A drone's tail comes off for transport at two tube joints, each closed by hand with this nut. Take the plane where the two halves meet as zero, aft positive. The front half has a male M30 × 1.5 thread from -13 to -1 mm. The rear half has a flange 28 mm in diameter from 0 to 3 mm, then a 25 mm shank. A rubber ring in a groove on the shank, 7.5 to 9.5 mm back, stands about 25.6 mm in diameter and should drag on the nut so that it doesn't shake loose. A 27 mm housing starts 36 mm back, and the nut must be able to retreat far enough to free the thread. It has to hold a pull of 155 N. With two per aircraft, we need 300 a year.

The nut screws onto the front half and draws the rear half's flange forward with an inner shoulder. It is round throughout, so it is turned, in 6061-T6, and anodised against wear and weather.

It is 28 mm long and 35 mm in diameter, which gives the hand a good grip and leaves 2.5 mm of wall over the thread. The thread runs over the front 13 mm, with a lead-in at its mouth. A relief of 30.4 mm behind it gives the threading tool its run-out and clears the flange.

The shoulder bears on the flange over about 89 mm², so 155 N is only 1.7 MPa. The neck behind it has a 25.3 mm bore. It slides on the shank and squeezes the rubber ring by about 0.15 mm a side, which provides the drag.

Backed off by 14 mm, the nut ends 28 mm behind the joint, 8 mm short of the housing. Its rear tapers to 29 mm.

The model, in OpenSCAD:

```openscad
// Coupling nut.

$fn = 96;

TUBE_D = 25;
COUPLING_THREAD = 30;

NUT_OUTSIDE = [[33, -14], [35, -11], [35, 8], [29, 14]];
NUT_INSIDE = [
    [TUBE_D + 0.3, 14],
    [TUBE_D + 0.3, 3.3],
    [TUBE_D + 0.9, 3],
    [30.4, 3],
    [30.4, -1],
    [COUPLING_THREAD, -1],
    [COUPLING_THREAD, -13.6],
    [COUPLING_THREAD + 0.8, -14]
];

// Revolves a profile of [diameter, z] about z.
module turned(profile) {
    rotate_extrude()
        polygon([for (p = profile) [p[0] / 2, p[1]]]);
}

turned(concat(NUT_OUTSIDE, NUT_INSIDE));
```
